Steel columns carry the turning tables of a welding cell; this part closes the top of each one.
- Column from above: 400 mm wide, 190 mm deep. Back and sides are one 6 mm sheet, bent with 14 mm outer radius at the two rear corners. The front is a 12 mm plate with square corners.
- The column is craned into place by two M10 lifting eyes; with its drive it weighs up to 120 kg.
- Some columns also carry a signal lamp on a hollow M10 stud, either in the middle or toward one side. The lamp's cable drops through that stud into the column.
- Operators reach over it and lay control boxes on it.
- 800 a year, the same for every column.

It is a flat plate of S235, cut by laser, welded round the column's upper edge and painted red with it.

The outline repeats the column: 190 x 400 mm, the two rear corners rounded to 14 mm and the front ones left square. That way the weld has an even edge to follow and nothing sticks out.

Lifting sets the thickness. At 10 mm an M10 thread has more than six full turns, so the eyes need no nuts inside a closed box. Three threads lie on the middle line, at 0 and ±140 mm. The outer two take the eyes and are only 54 mm from the side walls, which carry the pull down. After lifting, any of the three takes the lamp, and since they go right through, its cable has a way in. They are tapped after welding. The rims are broken by 0.3 mm for the hands that rest there.

CAD program (CadQuery, mm):

```python
"""Column top."""

import cadquery as cq

EDGE_BREAK = 0.3  # on the cut edges of large plates and tubes that a hand meets
COLUMN_W = 400
COLUMN_D = 190
SHELL_T = 6
SHELL_R = 8
TOP_T = 10
TOWER_HOLES = (-140, 0, 140)


def deburred(flat):
    """A plate with both rims of its outline broken."""
    return flat.faces("|Z").edges().chamfer(EDGE_BREAK)


top = (
    cq.Workplane("XY")
    .box(COLUMN_D, COLUMN_W, TOP_T, centered=(True, True, False))
    .faces("<X")
    .edges("|Z")
    .fillet(SHELL_R + SHELL_T)
)

result = (
    deburred(top)
    .faces(">Z")
    .workplane(origin=(0, 0, 0))
    .pushPoints([(0, y) for y in TOWER_HOLES])  # lifting eyes and signal tower
    .hole(2 * 5)
)
```
